Subject: hollow spindle that carries a robot's elbow and forearm and lets them turn about the upper arm. Heights are from the elbow bracket's top face.

The bracket is 2.3 mm thick, with an 18 mm centre hole and four 3.4 mm holes on 16 × 26 mm. Two 6804 bearings (20 mm bore, inner ring 23.8 mm outside) lie at 18 to 25 and 37.5 to 44.5 mm, with a spacer between them. Covers close in to a 26 mm hole below the bearings. Above them a drive coupling with a 20 mm bore turns the spindle through a key 6 × 4 × 14 mm, centred at 55.5 mm. The elbow's cable enters from the side above 70 mm, and its 10 × 5 mm plug must pass down the middle inside a sleeve of 0.5 mm wall.

The forearm hangs on this part. A 100 N tug at the hand, 327 mm below the datum, may come from any side, or as 29 N m of twist against the end stop. 120 a year.

The plug measures 11.2 mm across its corners. With the sleeve that makes a 13 mm bore, inside the bearings' 20 mm. The tug bends this tube most at the lower bearing: 35 N m on 645 mm³, or 54 MPa. The key presses harder, since 29 N m at 10 mm radius is 2.9 kN on a seat 2.5 mm deep, about 145 MPa over its straight part. So I turn the spindle from 7075-T6, which is light and hard enough under key and circlip.

A 40 mm flange, 6 mm thick, has four M3 threads for the bracket, and a 17.9 mm spigot centres it in the bracket's hole. The neck above is 23.4 mm across: it bears on the inner ring alone and passes the covers' 26 mm hole. The journal is a press fit in both bearings. A groove for a 20 mm circlip right above the upper one carries the forearm's weight. The spindle ends at 64 mm, below the cable's way in.

CAD program (build123d, mm):

```python
"""Twist spindle. The forearm hangs by a circlip, DIN 471 20 x 1.2, on the upper bearing.
z is the height above the floor that the robot stands on; the elbow bracket's top face lies at z = 1061."""

import math
from build123d import *

ELBOW_Z = 1022
BEARINGS = {"6804": (20, 32, 7), "6805": (25, 37, 7)}  # 2RS, clearance C3, as both rings are pressed
TWIST_SPACER = 12.5
KEYSEAT = 7.5
SHAFT_BORE = 13
TWIST_BLOCK_Z = (1076, 1105.5)
TWIST_SEAT = 2 * BEARINGS["6804"][2] + TWIST_SPACER
SPINDLE_TOP = 1125
TWIST_KEY = (6, 14, 1116.5)
BRACKET_HEIGHT, BRACKET_SCREWS, FLANGE_D, FLANGE = 39, (16, 26), 40, 6
ADD = Mode.ADD
CUT = Mode.SUBTRACT
AXES = {"x": Vector(1, 0, 0), "y": Vector(0, 1, 0), "z": Vector(0, 0, 1)}


def across(axis, at):
    return {"x": Plane.YZ.offset(at), "y": Plane.XZ.offset(-at), "z": Plane.XY.offset(at)}[axis]


def outline(corners, plane=Plane.XY, grow=0):
    """A sketch through corners; a third number rounds that corner."""
    with BuildSketch(plane) as s:
        Polygon(*[c[:2] for c in corners], align=None)
        for c in corners:
            if len(c) > 2 and c[2]:
                fillet(s.vertices().sort_by_distance((*c[:2], 0))[0], c[2])
        if grow:
            offset(amount=grow, kind=Kind.INTERSECTION)
    return s.sketch


def rods(axis, spots, d, a, b, mode=ADD):
    with BuildSketch(across(axis, a)) as s:
        with Locations(*spots):
            Circle(d / 2)
    extrude(s.sketch, amount=abs(b - a), dir=AXES[axis] * math.copysign(1, b - a), mode=mode)


def holes(axis, spots, d, a, b):
    rods(axis, spots, d, a, b, CUT)


def slots(axis, spots, d, length, a, b, angle=90):
    with BuildSketch(across(axis, a)) as s:
        with Locations(*spots):
            SlotOverall(length, d, rotation=angle)
    extrude(s.sketch, amount=abs(b - a), dir=AXES[axis] * math.copysign(1, b - a), mode=CUT)


def turned(profile, mode=ADD):
    """Revolves (radius, z) corners about z."""
    revolve(outline(profile, Plane.XZ), Axis.Z, mode=mode)


def grid(w, h=0, at=(0, 0)):
    return [(at[0] + u, at[1] + v) for u in sorted({-w / 2, w / 2}) for v in sorted({-h / 2, h / 2})]


TWIST_FLANGE = ELBOW_Z + BRACKET_HEIGHT

r, bore, z, clip = BEARINGS["6804"][0] / 2 + 0.005, SHAFT_BORE / 2, TWIST_FLANGE, TWIST_BLOCK_Z[1]
seat = clip - TWIST_SEAT
with BuildPart() as p:
    turned([(bore, z - 2), (8.45, z - 2), (8.95, z - 1.5), (8.95, z), (FLANGE_D / 2, z), (FLANGE_D / 2, z + FLANGE), (11.7, z + FLANGE), (11.7, seat), (r, seat),
            (r, clip), (9.5, clip), (9.5, clip + 1.3), (r, clip + 1.3), (r, SPINDLE_TOP - 0.5), (r - 0.5, SPINDLE_TOP), (bore, SPINDLE_TOP)])
    holes("z", grid(*BRACKET_SCREWS), 3, z, z + FLANGE)
    slots("y", [(0, TWIST_KEY[2])], *TWIST_KEY[:2], KEYSEAT, 12)

result = p.part
```
